This pinion joins the two stages of a robot's gear train and turns freely on a greased, hardened 3.97 mm pin, between a shoulder 2.0 mm and a clip 12.7 mm from the upright. At 2.2 to 5.2 it carries a 3 mm wide acetal gear with a 6 mm bore, which brings in 0.050 N m and a side load of 4 N at peak, and at 6 to 12 it drives a 60-tooth acetal gear of module 0.6, 20° pressure angle and −0.35 profile shift, 21.7 mm away, at 5:1. It turns at about 1,050 rpm indoors, and 150 are needed a year.

At 5:1 against 60 teeth the pinion has 12. A standard 12-tooth form would be undercut at 20°, which takes a shift of about 0.30 to avoid. The mating gear's −0.35 calls for +0.35, so that is covered.

Brass machines well, runs quietly on hardened steel and pairs well with acetal. Without losses the teeth would take 0.050/(0.0036 × cos 20°) = 15 N. With the gear's 4 N added, bearing pressure is only 19/(4 × 10.3) = 0.46 MPa, so the 4 mm bore runs straight on the pin without a bush.

The acetal gear is pressed on a knurled spigot, 6.08 across and 3 long, and stops against the ends of the teeth. The tooth roots lie at 6.12, just above the spigot, so the hob can run out over it.

The teeth are 7.3 long and cover the 6 mm gear at both ends of the float. Overall length is 10.3, which leaves 0.4 of end play in total. The spigot's end has a 0.3 chamfer to start the press.

CAD program (CadQuery, mm):

```python
"""Idler pinion. Runs on the pin; the idler gear is pressed on its knurled spigot.

z = 0 is the spigot's end, 2.2 from the upright; +z points away from the upright.
"""

import math
import cadquery as cq

KNURL = 0.08  # by which a knurled spigot is larger than its acetal bore
EDGE = 0.3  # lead-in on turned pieces
OUTPUT_MODULE = 0.6
PRESSURE_ANGLE = 20
SHIFT = 0.35
PINION_TEETH = 12
IDLER_PINION = (OUTPUT_MODULE, PINION_TEETH, SHIFT, 0)
IDLER_W = 3
IDLER_SPIGOT = 6
IDLER_L = 10.3
PIN_D = 4


def tip_diameter(module, teeth, shift, *_):
    return module * (teeth + 2 + 2 * shift)


def gear_outline(module, teeth, shift, thinning):
    """Involute spur teeth, the first one on +x."""
    alpha, pitch = math.radians(PRESSURE_ANGLE), module * teeth / 2
    base, tip = pitch * math.cos(alpha), tip_diameter(module, teeth, shift) / 2
    root = tip - 2.25 * module
    thickness = module * (math.pi / 2 + 2 * shift * math.tan(alpha)) - thinning

    def flank(r, middle, side):
        roll = math.acos(min(base / r, 1))
        half = thickness / (2 * pitch) + math.tan(alpha) - alpha - math.tan(roll) + roll
        return r * math.cos(middle + side * half), r * math.sin(middle + side * half)

    start, step = max(base, root), 2 * math.pi / teeth
    outline = cq.Workplane("XY").moveTo(*flank(root, 0, -1))
    for middle in (k * step for k in range(teeth)):
        if root < start:
            outline = outline.lineTo(*flank(start, middle, -1))
        outline = (
            outline.threePointArc(flank((start + tip) / 2, middle, -1), flank(tip, middle, -1))
            .lineTo(*flank(tip, middle, 1))
            .threePointArc(flank((start + tip) / 2, middle, 1), flank(start, middle, 1))
        )
        if root < start:
            outline = outline.lineTo(*flank(root, middle, 1))
        outline = outline.lineTo(*flank(root, middle + step, -1))
    return outline.close()


teeth = gear_outline(*IDLER_PINION).extrude(IDLER_L - IDLER_W).translate((0, 0, IDLER_W))

pinion = (
    cq.Workplane("XY")
    .circle((IDLER_SPIGOT + KNURL) / 2)
    .extrude(IDLER_W)
    .faces("<Z")
    .edges()
    .chamfer(EDGE)
    .union(teeth)
    .faces(">Z")
    .workplane(origin=(0, 0, 0))
    .hole(PIN_D)
)

result = pinion
```
